At each end of a ball-guide carriage, an end cap sends two rows of 2 mm balls round a half turn and back into the body. The cap holds the outer wall of both turns. This part is the inner wall. It goes in from the body's side, and the body's flat end face then shuts it in.

Positions are from the rail's mid-plane, the bed and the body's end face:

- Turn centres 6.42 mm out on both sides, 4.17 mm up, 0.2 mm from the body. Ball path radius 1.6 mm, in a way 2.4 mm across. The plane of each turn slopes down outward by 12 degrees.
- Cap: 19.6 mm wide, with an opening for the rail 9.4 mm wide and 6.7 mm high. This part is pressed into a pocket that is 0.02 mm a side smaller.
- Two screws pass through 2 mm holes, 5.2 mm out and 8.2 mm up.
- Balls pass at up to 1 m/s, greased, at up to 80 °C.

Quantity: 200,000 a year.

Two loose guides would be tiny and easy to turn the wrong way, so one bar joins them. The bar is 1 mm thick and 1.2 mm high, 0.9 mm where it crosses above the rail opening, and its ends lie flush with the cap's sides.

From it hangs a half-round post at each turn, 1 mm in radius and tilted by the same 12 degrees. The 2.4 mm ball way is hollowed out of the post, so the ball runs in a trough and can't wander. The post reaches 1.4 mm below the turn's centre, 0.2 mm past the edge of the way.

The back is one flat face. It lies against the body, and it serves as the mould's parting face, so the piece draws straight out. PA6-GF30 is stiff enough for so thin a bar, and 200,000 a year pays for the mould. Two arcs in the bar's upper edge leave the screw holes free. They also make its narrowest places, 0.77 mm between each arc and the corner of the rail opening.

The model, in build123d:

```python
"""Turn plate, drawn lying on its back: X runs across the rail, Y is the height above the bed (so names in _z are measured along Y), and Z points away from the body's end face."""

from math import cos, radians, sin
from build123d import *

rail_w = 9
rail_h = 6.5
ball_x, ball_z = 4.85, 4.5  # centres of the loaded balls
path_d = 2.4
turn_r = 1.6
turn_lead = 0.2  # straight between the body and a turn
turn_tilt = 12  # the circuit slopes down, so that the balls' return bore passes under the mounting threads in the body's top
turn_dx, turn_dz = turn_r * cos(radians(turn_tilt)), turn_r * sin(radians(turn_tilt))
turn_x, turn_z = ball_x + turn_dx, ball_z - turn_dz
body_w = 20
top_z = 10
under_z = 2
band_depth = 0.3
screw_x, screw_z = 5.2, 8.2
cap_hole_d = 2
cap_w = 19.6
cap_t = 3.8
cap_corner = 0.7
cap_top, cap_under = top_z - band_depth, under_z
cap_gap, cap_roof_r = 0.2, 0.6  # round the rail
plate_t, plate_under, plate_top = 1, 6.4, 7.6  # its ends lie flush in the cap's sides
guide_r, guide_below, guide_above = 1, 1.4, 2.8  # post that is the inner wall of a turn
SIDES = (1, -1)
STANDING = (Align.CENTER, Align.MIN)
screw_places = [(side * screw_x, screw_z) for side in SIDES]
turn_plane = Plane((turn_x, turn_z, turn_lead), x_dir=(turn_dx, -turn_dz, 0), z_dir=(0, 0, 1))  # its Y is the axis of the +X turn


def end_outline(corner):
    with BuildSketch() as outline:
        with Locations((0, cap_under)):
            Rectangle(cap_w, cap_top - cap_under, align=STANDING)
        chamfer(outline.vertices().group_by(Axis.Y)[-1], corner)
        chamfer(outline.vertices().group_by(Axis.Y)[0], corner / 2)
    return outline.sketch


def rail_opening():
    with BuildSketch() as opening:
        RectangleRounded(rail_w + 2 * cap_gap, 2 * (rail_h + cap_gap), cap_roof_r)
    return opening.sketch


def ball_turns(core=False):
    """The balls' way through both turns. core: with the room for the guide inside each turn."""
    with BuildPart() as turns:
        with BuildSketch(turn_plane), Locations((turn_r, 0)):
            Circle(path_d / 2)
            if core:
                Rectangle(turn_r, path_d, align=(Align.MAX, Align.CENTER))
        revolve(axis=Axis(turn_plane.origin, turn_plane.y_dir), revolution_arc=-180)
        extrude(turns.faces().filter_by(Plane.XY), amount=turn_lead, dir=(0, 0, -1))
        mirror(about=Plane.YZ)
    return turns.part


def plate_blank(grip=0):
    """The turn plate's bar and the two half-round posts that hang from it. grip: by how much its pocket in the cap is smaller."""
    with BuildPart() as blank:
        with BuildSketch(Plane(turn_plane.origin, turn_plane.x_dir, turn_plane.y_dir).offset(-guide_below)), Locations((0, turn_lead)):
            SlotCenterToCenter(2 * turn_lead, 2 * (guide_r - grip), rotation=90)
        extrude(amount=guide_below + guide_above)
        split(bisect_by=Plane.XY)
        mirror(about=Plane.YZ)
        with BuildSketch(), Locations((0, (plate_under + plate_top) / 2)):
            Rectangle(body_w, plate_top - plate_under - 2 * grip)
        extrude(amount=plate_t - grip)
    return blank.part


with BuildPart() as plate:
    add(plate_blank())
    add(ball_turns(), mode=Mode.SUBTRACT)
    with BuildSketch():
        add(end_outline(cap_corner))
        add(rail_opening(), mode=Mode.SUBTRACT)
        with Locations(*screw_places):
            Circle(cap_hole_d / 2, mode=Mode.SUBTRACT)
    extrude(amount=cap_t, mode=Mode.INTERSECT)

result = plate.part
```
